Under a sprayer's two 12 mm aluminium arms hang four nozzles, two to an arm, each on a push-in hose fitting whose 13 mm round leg runs parallel to the arm, 19 mm below its axis. Each nozzle needs a holder that can be fitted and taken off with the arm and hoses in place, and that grips at 14 mm from the nozzle's axis, where the leg has 20 mm of full diameter counted from that axis. Fitting, drop pipe and nozzle weigh about 75 g and shake at 5 g; crop chemicals wet everything. We build 150 machines a year.

To go on with arm and hoses in place, the holder must open, so I split it into two equal halves, eight to a machine. One M3 screw between the two bores closes both grips at once.

Each half is 9 mm wide along the arm. It therefore grips from 9.5 to 18.5 mm out, all on the leg's full diameter. The bores are 12 and 13 mm, 19 mm apart. Each half stops 0.4 mm short of the middle, so a gap of 0.8 mm remains and the screw squeezes the tubes before the halves meet.

The load is only 0.075 × 5 × 9.81 = 3.7 N. Walls of 2.5 to 3 mm outside the bores are set by the screw's squeeze. Rounded outer corners leave less for crops to catch.

PA12 resists the wet and is softer than the arm, so it doesn't mark it. Powder printing makes both bores in place, without a mould.

The part in CadQuery (millimetres):

```python
"""Nozzle clip."""

import cadquery as cq

CLEAR = {3: 3.4, 4: 4.5, 5: 5.5, 6: 6.6}
ARM_D = 12
HOSE_DROP = 19
FITTING_D = 13
CLIP_W = 9

CLIP_SCREW = -(HOSE_DROP + (ARM_D - FITTING_D) / 2) / 2

clip = (
    cq.Workplane("YZ")  # sketch in (y, z), extrude along x
    .polyline([(0.4, 9), (9, 9), (9, -HOSE_DROP - 9.5), (0.4, -HOSE_DROP - 9.5)])
    .close()
    .extrude(CLIP_W / 2, both=True)
    .edges("|X and >Y")
    .fillet(5)
)
for z, d in ((0, ARM_D), (-HOSE_DROP, FITTING_D)):
    clip = clip.cut(cq.Workplane("YZ").center(0, z).circle(d / 2).extrude(CLIP_W, both=True))
clip = clip.cut(cq.Workplane("XZ").center(0, CLIP_SCREW).circle(CLEAR[3] / 2).extrude(-10))

result = clip
```
